Two things sit on top of a robot's outer arm: the swivel of its cable conduit, over the elbow axis, and further forward a thin plate with sockets for the gripper. One deck is to carry both. Datum: elbow axis, x forward.

- Below: two legs, with heads at y ±11 to ±35 and x ±30.5.
- Swivel: four M4 screws from below, at radius 25, at 45° and every 90°; cables pass in a hole 34 mm in diameter.
- Socket plate, lying on the deck: held with the arm's cover by M4 screws from above, at x 57 and 119, y ±29, where no nut can be reached.
- Under that plate hang a socket at x 67, 40 mm long across the arm, and fittings at x 84 and 105, y ±21, with nuts up to 20 mm over corners at x 84 and 16.2 mm at x 105.
- Room: 40 mm to each side; a lamp's nut starts at x 128.
- Users push plugs in from above. 1,200 yearly.

The screws from above settle the thickness. Without nuts they need threads in the deck itself, and 3.04 mm steel gives M4 a little over four turns, enough for a cover and a socket plate. It also keeps the front end, which overhangs the legs by almost 100 mm, from giving much under a plug.

The outline is 156.5 mm long: 70 mm wide over the legs, 60 in the neck and 74 round the sockets. It ends at x = 126, 2 mm before the lamp's nut.

One large window lets sockets and fittings hang through. It is 44 mm wide at the socket and widens to 64 at the fittings, which leaves a rim of 5 mm beside them, and it narrows again toward the front. At the elbow axis lies the 34 mm cable hole with four 4.5 mm holes round it.

A laser cuts all of this from flat sheet. The four threads are drilled and tapped, and the deck is zinc plated.

CAD program (CadQuery, mm):

```python
"""Support deck."""

import cadquery as cq

CLEAR = {3: 3.4, 4: 4.5, 5: 5.5, 6: 6.6, 8: 9}
PLATE = 3.04

USER_PLATE_X = 88
USER_SCREWS = [(-31, 29), (-31, -29), (31, 29), (31, -29)]
USER_WINDOW = [(-28, -22), (-15, -22), (-15, -32), (19, -32), (26.5, -24), (26.5, 24), (19, 32), (-15, 32), (-15, 22), (-28, 22)]
SUPPORT_HALF = 35
SUPPORT_L = 61
SUPPORT_BORE = 34
DECK_X, DECK_HALF, DECK_NECK = (36, 126), 37, 30
POST_SCREWS = (25, 45, 360, 4)  # radius, start, sweep, count


def rounded_plate(length, width, x=0):
    return (
        cq.Workplane("XY", origin=(x, 0, 0))
        .rect(length, width)
        .extrude(PLATE)
        .edges("|Z")
        .fillet(3)
    )


def user_window():
    return (
        cq.Workplane("XY", origin=(USER_PLATE_X, 0, 0))
        .polyline(USER_WINDOW)
        .close()
        .extrude(PLATE)
        .edges("|Z")
        .fillet(3)
    )


def support_deck():
    """Carries the swivel and, further forward, the user plate."""
    neck = cq.Workplane("XY").box(DECK_X[1], 2 * DECK_NECK, PLATE, centered=(False, True, False))
    return (
        rounded_plate(SUPPORT_L, 2 * SUPPORT_HALF)
        .union(neck)
        .union(rounded_plate(DECK_X[1] - DECK_X[0], 2 * DECK_HALF, sum(DECK_X) / 2))
        .cut(user_window())
    )


result = (
    support_deck()
    .faces(">Z")
    .workplane(origin=(0, 0, PLATE))
    .hole(SUPPORT_BORE)
    .faces(">Z")
    .workplane(origin=(0, 0, PLATE))
    .polarArray(*POST_SCREWS)
    .hole(CLEAR[4])
    .faces(">Z")
    .workplane(origin=(USER_PLATE_X, 0, PLATE))
    .pushPoints(USER_SCREWS)
    .hole(4)
)
```
